In a small stepper motor, this part carries the magnetic flux through a 25 ampere-turn coil and back into a flat stator lying under its two ends. From its middle, with x along it, the coil former, which is moulded round it, takes x = -5 to 5, and two plastic pegs, 1.12 mm in diameter until they are staked to fill 1.2 mm holes, rise through it at x = ±7.6, y = 0, to hold it down on the stator. It must carry more flux than the stator's necks and tie, 0.8 mm² in all, which have to saturate first; either end may face the case wall, an arc of 14.2 mm radius about (0, -9), and 1,200,000 are needed a year.

The core has to be easy to magnetise, never be the narrow point for flux, and leave the wire short turns. I stamp it from 0.7 mm DC01 and anneal it for permeability.

The waist is 2.0 mm wide, so it has 2.0 x 0.7 = 1.4 mm² against the 0.8 that must saturate. The ends widen to 4.1 mm to lap the stator round the pegs. Overall length is 19 mm.

A square outer corner at (9.5, 2.0) would lie 14.5 mm from the wall's centre and hit the 14.2 mm arc. Both outer corners are therefore cut by 1.1 x 1.4 mm, which brings them inside 13.9. Cutting both lets one part serve all four places.

The peg holes are countersunk to 2.0 mm, so the pegs can be flared into them and hold the core without a head on top.

The part in build123d (millimetres):

```python
"""Core."""

from math import radians, sin, tan
from build123d import *

SIDES = (1, -1)
PEG_U = 7.6
PEG_D = 1.2
COUNTERSINK_D = 2.0
CORE_T, CORE_HALF_L, CORE_IN, CORE_OUT, CORE_CHAMFER = 0.7, 9.5, -2.1, 2.0, (1.1, 1.4)
CORE_WAIST = 2.0  # 1.4 mm2, against 0.8 in the necks and the tie that it must saturate
WINDING_L = 6.0
CHEEK_W = 2.0
CHEEK_X = (WINDING_L + CHEEK_W) / 2
SHOULDER_X = CHEEK_X + CHEEK_W / 2
CORE_END = [(SHOULDER_X, -CORE_WAIST / 2, 0), (SHOULDER_X, CORE_IN, 0.35), (CORE_HALF_L, CORE_IN, 0.35), (CORE_HALF_L, CORE_OUT - CORE_CHAMFER[1], 0.35),
            (CORE_HALF_L - CORE_CHAMFER[0], CORE_OUT, 0.35), (SHOULDER_X, CORE_OUT, 0.35), (SHOULDER_X, CORE_WAIST / 2, 0)]
CORE_OUTLINE = CORE_END + [(-x, y, r) for x, y, r in reversed(CORE_END)]


def rounded_outline(corners):
    """A face through corners (x, y, radius)."""
    points, bends = [Vector(x, y) for x, y, _ in corners], []
    for k, (at, (_, _, radius)) in enumerate(zip(points, corners)):
        back, on = (points[k - 1] - at).normalized(), (points[(k + 1) % len(points)] - at).normalized()
        half = radians(back.get_angle(on)) / 2
        reach = radius / tan(half)
        bends.append((at + back * reach, at + (back + on).normalized() * (radius / sin(half) - radius), at + on * reach))
    with BuildSketch() as sketch:
        with BuildLine():
            for before, bend, (_, _, radius) in zip(bends[-1:] + bends, bends, corners):
                Line(before[-1], bend[0])
                if radius:
                    ThreePointArc(*bend)
        make_face()
    return Sketch([f if f.normal_at().Z > 0 else -f for f in sketch.faces()])


with BuildPart() as part:
    extrude(rounded_outline(CORE_OUTLINE), CORE_T / 2, both=True)
    with Locations(*[(i * PEG_U, 0, CORE_T / 2) for i in SIDES]):
        CounterSinkHole(PEG_D / 2, COUNTERSINK_D / 2, counter_sink_angle=90)

result = part.part
```
